- Carries and cools the LED that lights a scanning microscope from below; it has to come out from below for a lamp change.
- The LED gives off 2 W, without pause through overnight runs, in still air at up to 30 °C.
- Datum: lower end face of the lamp tube, on its axis, z up.
- Tube: 34 mm bore, 44 mm outside; an M3 set screw in its wall at z = 5.
- LED board: 22 mm across, its underside at z = 10, two M3 screws 16 apart.
- Two thin wires leave the LED 12.5 mm off the axis and go down.
- Free room below the tube: 100 mm high and 80 mm across.
- 200 a year.

A round seat and a small heat load suit a turned part, and 6061 conducts well. A bought finned sink would need an adapter to fit the tube.

The spigot is 33.9 mm by 10 mm long, which puts the LED at its height and gives the set screw a place to bite. Below it the body is 50 mm across, so it shoulders against the tube's end, and 32 mm long.

Four grooves, 3 mm wide and 8 mm deep, roughly double the cooling surface, from 70 to about 148 cm². At a cautious 6 W/m²K, 2 W warms it by 2/(6 × 0.0148) = 23 K, to be tested. The grooves leave a 34 mm core, so heat has a thick path down from the LED.

Two M3 threads, 6 mm deep, hold the LED. A 4.5 mm hole for the wires runs the full length, inside the core, so it breaks into no groove. The part is anodised black, which also helps it radiate.

The part in CadQuery (millimetres):

```python
"""Heat sink. z = 0 is its own lower face, 32 mm below the end of the lamp tube."""

import cadquery as cq


def both(half, centre=0):
    return (centre - half, centre + half)


PITCH = {2.5: 0.45, 3: 0.5, 4: 0.7, 5: 0.8, 6: 1, 8: 1.25}  # ISO metric coarse
CLEAR = {2.5: 2.9, 3: 3.4, 4: 4.5, 5: 5.5, 6: 6.6, 8: 9}  # ISO 273 medium
LEAD_IN = 0.5
CONDENSER_THREAD = 32
LAMP_BORES = [(34, 50), (CONDENSER_THREAD, 18)]
SINK_D, SINK_H, SINK_SPIGOT, SINK_GROOVE, SINK_GROOVES = 50, 32, 10, (3, 8), 4
LED_PITCH = 16
LED_WIRE = (0, 12.5)


def blind_taps(body, points, thread, depth):
    """Blind threads, with their tap drill three pitches deeper."""
    return (
        body.faces(">Z")
        .workplane(origin=(0, 0, 0))
        .pushPoints(points)
        .hole(thread, depth)
        .pushPoints(points)
        .hole(thread - PITCH[thread], depth + 3 * PITCH[thread])
    )


SINK_GROOVE_Z = [SINK_GROOVE[0] + 1 + 2 * SINK_GROOVE[0] * k for k in range(SINK_GROOVES)]
LED_SCREWS = [(x, 0) for x in both(LED_PITCH / 2)]

wide, deep = SINK_GROOVE
sink = (
    cq.Workplane("XY")
    .circle(SINK_D / 2)
    .extrude(SINK_H)
    .edges("%CIRCLE")
    .chamfer(LEAD_IN)
    .faces(">Z")
    .workplane(origin=(0, 0, 0))
    .circle((LAMP_BORES[0][0] - 0.1) / 2)
    .extrude(SINK_SPIGOT)
    .faces(">Z")
    .edges()
    .chamfer(LEAD_IN)
)
for z in SINK_GROOVE_Z:
    groove = (
        cq.Workplane("XY", origin=(0, 0, z))
        .circle(SINK_D)
        .circle(SINK_D / 2 - deep)
        .extrude(wide)
    )
    sink = sink.cut(groove)
sink = blind_taps(sink, LED_SCREWS, 3, 6)
sink = sink.faces(">Z").workplane(origin=(0, 0, 0)).pushPoints([LED_WIRE]).hole(CLEAR[4])

result = sink
```
